This panel closes the back of a tissue processor's 700 mm wide cabinet, between the plinth at 66 mm and the top cover at 1,035 mm above the floor, and comes off when the reagent bottles behind it are changed. Seen from behind and measured from the centreline and the floor, it lies on side flanges with M4 threads at 337 mm left and right, at heights of 110, 562 and 1,014 mm; a connector bay opens from 95 mm left to 67 mm right, between 787 and 1,015 mm; a 30 mm duct outlet sits 241 mm left at 1,002 mm, under a blank held by M3 screws 40 mm to either side and 15 mm lower; an M4 earth stud is 180 mm left at 740 mm, and an M3 cable clip 63 mm right at 761 mm. Fan air from a power supply standing 180 to 296 mm left must escape, but drips must stay out; 400 a year.

The panel has to cover a large opening, come off for the bottles and let warm air out. It is a flat sheet of 1.5 mm DC01, 696 x 963 mm, which leaves 2 mm at each side and at the plinth, and 4 mm under the top cover. Six 4.5 mm holes match the threads in the side flanges.

Air leaves through eight louvres, all on the power supply's side. Each louvre is 58 mm long and stands 5 mm out, with its mouth facing down, so liquid running down the panel passes over it. A group of 23 plain 4.5 mm holes in place of the top pair, at 918 mm, would open 366 mm² against the pair's 360 mm², but plain holes have no hood, and some of that liquid would run in through them. The eight louvres leave 8 x 180 = 1,440 mm² open to the air.

A turret punch makes the holes and the louvres in one clamping with standard tools. At 400 a year that avoids a press tool of our own.

The bay is cut out at full size, 162 x 228 mm. Three 4.2 mm holes take pressed-in M3 nuts for the duct blank and the cable clip, because 1.5 mm of sheet holds too little thread.

The part in CadQuery (millimetres):

```python
"""Rear panel."""

import cadquery as cq


def grid(us, vs):
    return [(u, v) for u in us for v in vs]


THIN = 1.5
CLINCH_HOLE = {3: 4.2, 4: 5.4}
BACK = 275
SIDE = 350
BASE = 66
EAVES = 1035
REAR_HOLES = grid((-337, 337), (110, 562, 1014))
BAY_Y = (-95, 67)
BAY_Z = (787, 1015)
LOUVRES, LOUVRE_L, LOUVRE_W, LOUVRE_H = grid((-149, -249), (810, 846, 882, 918)), 58, 13, 5  # the punch's square-ended hood
DUCT, DUCT_HOLES, HANGER = (-241, 1002), grid((-281, -201), [987]), (63, 761)
REAR_BOND = (-180, 740)


def make_rear_panel():
    y, z = LOUVRE_L / 2, LOUVRE_W / 2
    hood = (
        cq.Workplane("XZ")
        .polyline([(0, -z), (LOUVRE_H, -z), (0, z)]).close()
        .extrude(y, both=True)
        .intersect(
            cq.Workplane("XY")
            .polyline([(0, -y), (LOUVRE_H, LOUVRE_H - y), (LOUVRE_H, y - LOUVRE_H), (0, y)]).close()
            .extrude(z, both=True)
        )
    )
    part = (
        cq.Workplane("YZ", origin=(BACK, 0, 0))
        .moveTo(0, (BASE + 2 + EAVES - 4) / 2)
        .rect(2 * (SIDE - 2), EAVES - 4 - (BASE + 2))
        .extrude(THIN)
        .pushPoints([(sum(BAY_Y) / 2, sum(BAY_Z) / 2)])
        .rect(BAY_Y[1] - BAY_Y[0], BAY_Z[1] - BAY_Z[0])
        .cutBlind(THIN)
        .pushPoints(REAR_HOLES).circle(4.5 / 2).cutBlind(THIN)
        .pushPoints(DUCT_HOLES + [HANGER]).circle(CLINCH_HOLE[3] / 2).cutBlind(THIN)
        .pushPoints([REAR_BOND]).circle(4 / 2).cutBlind(THIN)
        .pushPoints([DUCT]).circle(30 / 2).cutBlind(THIN)
    )
    for p in LOUVRES:
        part = part.union(hood.translate((BACK + THIN, *p))).cut(hood.translate((BACK, *p)))
    return part


result = make_rear_panel()
```
